Users turn this stage by hand from the motor's rear shaft when the power is off. The same part should steady the motor's steps, so give it at least 400 g cm² of inertia.

Distances are from the motor's rear face. The shaft is 6.34 mm in diameter and 19 mm long, with a 0.3 mm end chamfer. It has a groove 2.2 mm wide and 5.2 mm in diameter, centred at 3.95 mm, for the 2 mm point of an M3 screw 5 mm long, which keeps the part on without gripping. Drive is through a bought tolerance ring, 6.35 mm wide in a 7.35 mm seat, that slips at 0.3 N m so that a hand cannot damage the gears.

The shaft's axis is 28.6 mm above the bench. Stay within 50 mm of the motor's face. 200 a year, indoors.

Inertia grows with the fourth power of diameter, so I go as wide as the bench comfortably allows: 47.6 mm, leaving 4.8 mm under the rim. Solid 6061, 33 mm long, weighs about 0.16 kg, and 0.5 x 0.16 x 0.0238² gives about 450 g cm². At that radius the ring slips under 0.3 / 0.0238 = 13 N of finger force.

A 16 mm hub, 6.5 mm long, faces the motor and holds the rim clear of it. The M3 thread crosses the hub at its middle, where the point meets the shaft's groove.

The bore is reamed to 6.35 mm for 18.1 mm, then continues at drill size; that step stops on the shaft's end chamfer and leaves 0.7 mm between hub and motor. The ring's seat, 7.35 mm across and 6.5 mm long, is an internal groove cut in the same chucking as rim and bore, so the knob runs true. The edges are chamfered for the hand.

The model, in OpenSCAD:

```openscad
// Knob. A solid knob, whose inertia also calms the motor; Z runs away from the motor, from the knob's inner face.

$fn = 96;

DRILL_POINT = 140;
BREAK = 0.3;
NEMA_SHAFT = 6.35;
KNOB_D = 47.6;
KNOB_L = 33;
KNOB_HUB_D = 16;
KNOB_HUB_L = 6.5;
KNOB_BORE_L = 18.1;  // its end stops on the shaft's chamfer
SLIP_RING_D = 7.35;
SLIP_SEAT_FROM = 0.5;
SLIP_SEAT_L = 6.5;
KEEP_AT = -KNOB_HUB_L / 2;
eps = 0.01;

function point_length(d) = d / 2 / tan(DRILL_POINT / 2);

// The stock drill about 0.2 under a reamer.
function reaming_drill(d) = round((d - 0.2) * 20) / 20;

// The hole tools cut down from z = 0.
module bore(d, depth) {
    translate([0, 0, -depth])
        cylinder(d = d, h = depth + eps);
}

module drill(d, depth) {
    rotate_extrude()
        polygon([
            [0, -depth - point_length(d)],
            [d / 2, -depth],
            [d / 2, eps],
            [0, eps]
        ]);
}

module countersink(d) {
    translate([0, 0, -d / 2])
        cylinder(r1 = 0, r2 = d / 2 + eps, h = d / 2 + eps);
}

module ream(d, depth) {
    bore(d, depth);
    drill(reaming_drill(d), depth + 1);
    countersink(d + 2 * BREAK);
}

module body() {
    rotate_extrude()
        polygon([
            [0, -KNOB_HUB_L],
            [KNOB_HUB_D / 2 - BREAK, -KNOB_HUB_L],
            [KNOB_HUB_D / 2, -KNOB_HUB_L + BREAK],
            [KNOB_HUB_D / 2, 0],
            [KNOB_D / 2 - BREAK, 0],
            [KNOB_D / 2, BREAK],
            [KNOB_D / 2, KNOB_L - BREAK],
            [KNOB_D / 2 - BREAK, KNOB_L],
            [0, KNOB_L]
        ]);
}

difference() {
    body();
    translate([0, 0, -KNOB_HUB_L])
        rotate([180, 0, 0])
            ream(NEMA_SHAFT, KNOB_BORE_L);
    translate([0, 0, SLIP_SEAT_FROM])
        cylinder(d = SLIP_RING_D, h = SLIP_SEAT_L);
    translate([KNOB_HUB_D / 2, 0, KEEP_AT])
        rotate([0, 90, 0])
            bore(3, KNOB_HUB_D / 2);
}
```
